The lid covers a round block at up to 100 °C, and users must see the tubes through it. Datum: block axis, z from the bench, front at -y.

It lands on a collar 131 mm across at z 64. The block's top is at z 68; keep 20 mm free above it out to radius 48.

It turns 100° on a 2.5 mm pin at y 71, z 61.2, between lugs 48.8 mm apart, and then rests on a flat at z 57.5. A spring, 10.2 mm long, sits round the pin's middle and pushes up on a flat at z 64. Two 6 mm rubber pads at x ±7.5, tops at z 57.8, should slow the second half of the swing.

At the front, a sprung tooth must hold it: 8.2 wide, flat underside at z 59.85, tip at y -65.25, ramped on top. The collar is notched there for the lid's catch, 23.7 mm wide at the top, and the tooth's push tab lies in the notch with its top at z 57.6. Ethanol wipes. 3,000 a year.

Clear polycarbonate keeps its shape above a 100 °C block, where acrylic would be near softening. The lid is injection moulded in a polished tool.

It is part of a sphere of radius 68 with a 2 mm wall, 50 mm high. Over the block's outer tubes it leaves about 23 mm.

Four knuckles, 3 mm thick, stand at x ±7.5 and ±22.5. The outer ones have 0.4 mm to the lugs, and the inner ones leave 12 mm for the spring. Each inner knuckle has a lobe that reaches 4 mm from the pin's axis. The pads lie 3.4 mm below it, so the lobe squeezes the rubber by 0.6 mm and rubs.

The catch at the front has a window 10.4 x 3.2 mm. The bar below it slopes, so it pushes the tooth back on closing and is thrown off if the lid isn't fully shut. A small hollow boss stands on the rim at one side.

The part in CadQuery (millimetres):

```python
"""Lid."""

import math
import cadquery as cq

FLANGE_Z = 57.5
COLLAR_Z = 64
COLLAR_R = 65.5
DOME_R, DOME_Z, LID_WALL = 68, 46, 2
BLISTER_ANGLE, BLISTER_W, BLISTER_H = -46, 6.6, 14.5
HINGE_Y, HINGE_Z, LID_OPEN = 71, 61.2, 100
PIN_D = 2.5
KNUCKLES, KNUCKLE_T, KNUCKLE_R = (-22.5, -7.5, 7.5, 22.5), 3, 3.3
CAM_R, CAM_THROW = 2.2, 1.8  # lobes on the inner knuckles, which rub on rubber pads over the second half of the swing
CATCH_W, CATCH_TIP_W, CATCH_Z = 23, 13.5, 58.1
EYE_W, EYE_Z = 10.4, (59.7, 62.9)


def level(z):
    return cq.Workplane("XY", origin=(0, 0, z))


def turned(*profile):
    """A body of revolution about z from points (r, z)."""
    return cq.Workplane("XZ").polyline(profile).close().revolve(360, (0, 0, 0), (0, 1, 0))


def drafted(plane, width, length, height, draft=1):
    """A block that narrows as it rises from the plane."""
    return plane.rect(width, length).extrude(height, taper=draft)


def blister(width, height):
    return (
        level(COLLAR_Z)
        .center(COLLAR_R - 6.5, 0)
        .slot2D(width + 7.4, width)
        .extrude(height, taper=1)
        .faces(">Z")
        .edges()
        .fillet(0.4 * width)
        .rotate((0, 0, 0), (0, 0, 1), BLISTER_ANGLE)
    )


rim = math.sqrt(DOME_R**2 - (COLLAR_Z - DOME_Z) ** 2)
opened = cq.Location((0, HINGE_Y, HINGE_Z), (1, 0, 0), LID_OPEN)
heel = cq.Plane(opened * cq.Location((0, 0, FLANGE_Z - HINGE_Z)))  # the face that lands on the flat at z 57.5 when the lid is open

arm = (
    cq.Workplane("YZ")
    .polyline([
        (HINGE_Y - KNUCKLE_R, HINGE_Z),
        (HINGE_Y + KNUCKLE_R, HINGE_Z),
        (HINGE_Y + 3.2, COLLAR_Z),
        (HINGE_Y + 3.2, 67.5),
        (56, 72),
        (56, COLLAR_Z),
        (HINGE_Y - 3.8, COLLAR_Z),
    ])
    .close()
    .extrude(30, both=True)
    .moveTo(HINGE_Y, HINGE_Z)
    .circle(KNUCKLE_R)
    .extrude(30, both=True)
)
slab = (
    cq.Workplane("XZ", origin=(0, 0, COLLAR_Z))
    .polyline([
        (-KNUCKLE_T / 2, 0),
        (-KNUCKLE_T / 2 + 0.15, -9),
        (KNUCKLE_T / 2 - 0.15, -9),
        (KNUCKLE_T / 2, 0),
        (KNUCKLE_T / 2 - 0.15, 9),
        (-KNUCKLE_T / 2 + 0.15, 9),
    ])
    .close()
    .extrude(-80)
)
knuckles = drafted(level(COLLAR_Z).center(0, HINGE_Y - 5), 2 * KNUCKLES[-1], 20, LID_WALL + 0.2)
for x in KNUCKLES:
    knuckles = knuckles.union(arm.intersect(slab.translate((x, 0, 0))))
knuckles = knuckles.intersect(cq.Workplane(heel).rect(200, 200).extrude(50))
cam = cq.Workplane("YZ").center(0, -CAM_THROW).circle(CAM_R).extrude((KNUCKLE_T - 0.2) / 2, both=True)
for x in KNUCKLES[1:3]:
    knuckles = knuckles.union(cq.Workplane(obj=cam.val().moved(opened * cq.Location((x, 0, 0)))))
knuckles = knuckles.cut(
    cq.Workplane("YZ", origin=(0, HINGE_Y, HINGE_Z)).circle(PIN_D / 2 + 0.1).extrude(30, both=True)
)

catch = turned(
    (rim - 1.2, CATCH_Z),
    (rim - 0.2, CATCH_Z),
    (rim, COLLAR_Z),
    (rim - 2.1, COLLAR_Z),
    (rim - 2.05, EYE_Z[0]),
)  # its bar slopes, so the tooth throws off a lid that is not shut
catch = catch.intersect(
    cq.Workplane("XZ")
    .polyline([
        (-CATCH_TIP_W / 2, CATCH_Z),
        (CATCH_TIP_W / 2, CATCH_Z),
        (CATCH_W / 2, COLLAR_Z),
        (-CATCH_W / 2, COLLAR_Z),
    ])
    .close()
    .moveTo(0, sum(EYE_Z) / 2)
    .rect(EYE_W, EYE_Z[1] - EYE_Z[0])
    .extrude(80)
)

lid = (
    level(DOME_Z)
    .sphere(DOME_R)
    .rotate((0, 0, 0), (0, 0, 1), 135)
    .intersect(level(COLLAR_Z).rect(200, 200).extrude(100))
    .union(knuckles)
    .union(blister(BLISTER_W, BLISTER_H))
    .cut(level(DOME_Z).sphere(DOME_R - LID_WALL).rotate((0, 0, 0), (0, 0, 1), 135))
    .cut(blister(BLISTER_W - 3.2, BLISTER_H - 1.6))
    .union(catch)
)

result = lid
```
